- Backs the acrylic light band across the front of a mobile robot's base, where an 80 mm wide tunnel opens between two steel end walls.
- Datum: the middle of the line between two M6 threads in the end walls, 103 mm to either side.
- Behind: the walls' flat faces, from 40 to 180 mm either side of the middle.
- In front: the band, 6 mm thick and 276 long, from 22 below the line to 18 above, or 21 over the middle 176. Its back must stand 4.76 mm off the walls. Its two screw holes are 7.5 mm.
- Two M6 x 20 thumb screws with 24 mm heads clamp band and backing together. They are undone by hand.
- Nothing may show past the band.
- Load: the pinch of the screws and knocks on the band. Indoors, dry.
- 100 a year.

The band needs a flat, hard back at a set distance, right across the opening. Two loose spacers would set the distance but leave the acrylic unsupported between them, so I use one bar.

It is laser-cut from 4.76 mm mild steel plate, which gives the distance without machining, and powder-coated. It is 272 mm long and 32 high, centred on the screws. That leaves 16 mm above and below each hole's centre, so the 24 mm heads press on acrylic that is backed all round. The bar stays 2 mm inside the band at both ends and at the top of its ends, and 6 mm inside it at the lower edge.

The 7 mm holes give the M6 screws 0.5 mm of play all round. The band has 0.75 mm in its own holes, so a bar level with the band at these edges could show up to 1.25 mm past it at the ends and, if the two tilt opposite ways, 1.6 mm at the top. The 2 mm cover both. Corners of 3 mm radius take off the points.

The model, in CadQuery:

```python
"""Battery bar."""

import cadquery as cq

PLATE = 4.76
BAR_HIGH = 32
END_LIGHT_HALF = 138
BAR_INSET = 2  # at each end: more than the play in the holes, so that the bar stays behind the band
KNOB_X = 103

result = (
    cq.Workplane("XY")
    .rect(2 * (END_LIGHT_HALF - BAR_INSET), BAR_HIGH)
    .extrude(PLATE)
    .edges("|Z")
    .fillet(3)
    .pushPoints([(-KNOB_X, 0), (KNOB_X, 0)])
    .circle(7 / 2)
    .cutThruAll()
)
```
